- Edge beam along the right side of a rail cart's deck. It also shows the cart's rating plate.
- The deck is 3,300 mm long. The skirt meets its underside, 10 mm in from the long edge, and must cover end plates whose outer faces are 1,637 mm from mid-length.
- Brackets hold up the deck behind it at 0 and ±600 mm, and ribs at ±1,195 mm.
- The rating plate is 245 x 88 mm, centred 752 mm forward of mid-length and at the skirt's mid-height. Its four 3 mm rivets sit at ±115.5 mm along and ±37 mm up from its centre.
- A load of 2.45 kN may land on the deck's edge between two brackets.
- One per cart, 40 a year.

The longest gap between brackets is 600 mm. A load of 2.45 kN in its middle makes 368 N m if the bar works as a simple beam. Flat bar of 100 x 5 mm on edge has 8,330 mm³, so it sees 44 MPa without counting the deck welded to it.

The 100 mm height also frames the 88 mm plate with 6 mm above and below. That is a stock section in S235, so the piece needs two saw cuts and four drilled holes.

I make it 3,286 mm long. It passes each end plate by 6 mm, so that plate's edge is covered, and stops 7 mm short of the deck's end. The rivet holes are 3.2 mm and lie 13 mm from the bar's edges. They are drilled before welding, while the bar still fits on a drill table.

CAD program (CadQuery, mm):

```python
"""Rating skirt."""

import cadquery as cq

FLAT_T = 5
SKIRT_H = 100
SKIRT_L = 3286
RATING_L = 245
RATING_H = 88
RATING_Y = -752
RIVET_HOLE = 3.2
RIVETS = [(sy * (RATING_L / 2 - 7), sz * (RATING_H / 2 - 7)) for sy in (-1, 1) for sz in (-1, 1)]

result = (
    cq.Workplane("XY")
    .rect(SKIRT_L, SKIRT_H)
    .pushPoints([(RATING_Y + y, z) for y, z in RIVETS])
    .circle(RIVET_HOLE / 2)
    .extrude(FLAT_T)
)
```
